Two arms on a cross shaft lift the leg part of an adjustable bed. The shaft is a 33.7 mm tube of S355, and the pivot to the calf section is 215 mm from its axis. There an 8 mm shoulder screw, with a 30 mm long shoulder, passes through the arm, a 4 mm post and two 1.6 mm washers, and must keep 2 mm of end play. The post spans 401 to 405 mm from the bed's middle and the arm lies inboard of it, with a washer and 1 mm of play between. A user sitting on one corner as the section leaves the frame loads one arm with up to 4.6 kN along the bed, toward the shaft, and 1.2 kN down. Our yearly need is 8000.

The screw leaves at most 20.8 mm for the arm, so I use 30 x 20 x 2 box tube with its 20 mm side along the pivot. The 30 mm side stands in the plane of swing, where the bending is greatest.

At the shaft's surface the load gives about 325 Nm on 1340 mm³, or 242 MPa. The post pushes 14.6 mm off the arm's mid-plane, which adds 62 MPa, and the thrust along the arm 25 MPa. The sum of 329 MPa rules out S235, so the arm is S355 like its shaft.

The root is notched with a 34 mm hole saw to sit on the shaft and is welded all round. The 8.2 mm pivot hole is drilled in the same jig, which fixes the 215 mm. The tube runs 22 mm past the pivot, to leave metal round the hole and room for an end plug.

The part in CadQuery (millimetres):

```python
"""Leg arm. Notched to sit on the shaft, and welded all round."""

import cadquery as cq

TUBE_W, WALL, CORNER_R = 20, 2, 3
WELD_PLAY = 0.3
DECK_H = 30
DECK_Z = 298
THIGH_X = -122
SPAN = {"calf": 495, "thigh": 305, "seat": 320, "back": 390, "head": 305}
SHAFT_Z = 231
LEG_SHAFT_X = -373
SHAFT_D = 33.7
PIVOT_HOLE = 8.2
ARM_ROOT, ARM_TIP = 10, 22  # the tube starts so far from the shaft's axis, and ends so far beyond the pivot
CALF_PIN = 160 - 88j
THIGH_HINGE, LEG_SHAFT = complex(-THIGH_X, DECK_Z), complex(-LEG_SHAFT_X, SHAFT_Z)
LEG_ARM = abs(THIGH_HINGE + SPAN["thigh"] + CALF_PIN - LEG_SHAFT)


def tube(w, h, start, end):
    """Along x, w wide and h high."""
    plane = cq.Workplane("YZ", origin=(start, 0, 0))
    outer = plane.rect(w, h).extrude(end - start).edges("|X").fillet(CORNER_R)
    bore = (
        plane.rect(w - 2 * WALL, h - 2 * WALL)
        .extrude(end - start)
        .edges("|X")
        .fillet(CORNER_R - WALL)
    )
    return outer.cut(bore)


length = LEG_ARM

shaft = cq.Workplane("XY").circle((SHAFT_D + WELD_PLAY) / 2).extrude(TUBE_W, both=True)
pivot = cq.Workplane("XY").center(length, 0).circle(PIVOT_HOLE / 2).extrude(TUBE_W, both=True)

result = tube(DECK_H, TUBE_W, ARM_ROOT, length + ARM_TIP).cut(shaft).cut(pivot)
```
